- Insulates the metal links at each end of a battery of 21 cells, up to 29.4 V.
- Datum: the middle of the cell holder's lower edge. The holder is 223 mm wide and 43 high.
- Links: they cover X = -106 to 106 and heights of 5.5 to 35 mm, and lie below the holder's 2 mm lip.
- Wires leave the links upwards at X = -60, -20, 20, 80 and 100, from about 9 mm height; the thickest is 2.4 mm. Seen from its own end, the other side of the battery uses the same places, except X = 100.
- A foam pad presses from outside and moves a little when the pack is dropped.
- Cells get warm.
- Required: 20 a year.

What matters here is that no link edge or weld spike works through to its surroundings. Fish paper, a tough electrical card, resists that at 0.5 mm and bears warm cells. The sheet is 222 x 37 mm, so it overlaps the links by 5 mm at the sides and about 2 mm at the top, and rests on the holder's lip. Five slits, 4 mm wide, run from 7 mm height out through the upper edge. Each wire lies in its slit and leaves at the open top, so none has to be threaded through a hole. The other end of the battery uses four of the same places, so one pattern serves both; there the slit at X = 100 stays empty, and the strip of link under it faces only the plastic case. It is laser cut, which needs no die for 20 pieces, and the corners are rounded to 3 mm to match the holder.

CAD program (CadQuery, mm):

```python
"""End sheet."""

import cadquery as cq

END_SHEET = (222, 37, 0.5)
TAPS_X, TAP_SLIT = (-60, -20, 20, 80, 100), (4, 7)  # wires leave the links here, seen from outside at either end of the battery, but at X = 100 at one end only; slit: width, and height of its lower end
thickness = END_SHEET[2]

wide, high, _ = END_SHEET
slits = (
    cq.Workplane("XY")
    .pushPoints([(x, TAP_SLIT[1] + high / 2) for x in TAPS_X])
    .rect(TAP_SLIT[0], high)
    .extrude(thickness)
    .edges("|Z")
    .fillet(1.5)
)
cover = (
    cq.Workplane("XY")
    .box(wide, high, thickness, centered=(True, False, False))
    .edges("|Z")
    .fillet(3)
    .cut(slits)
)

result = cover
```
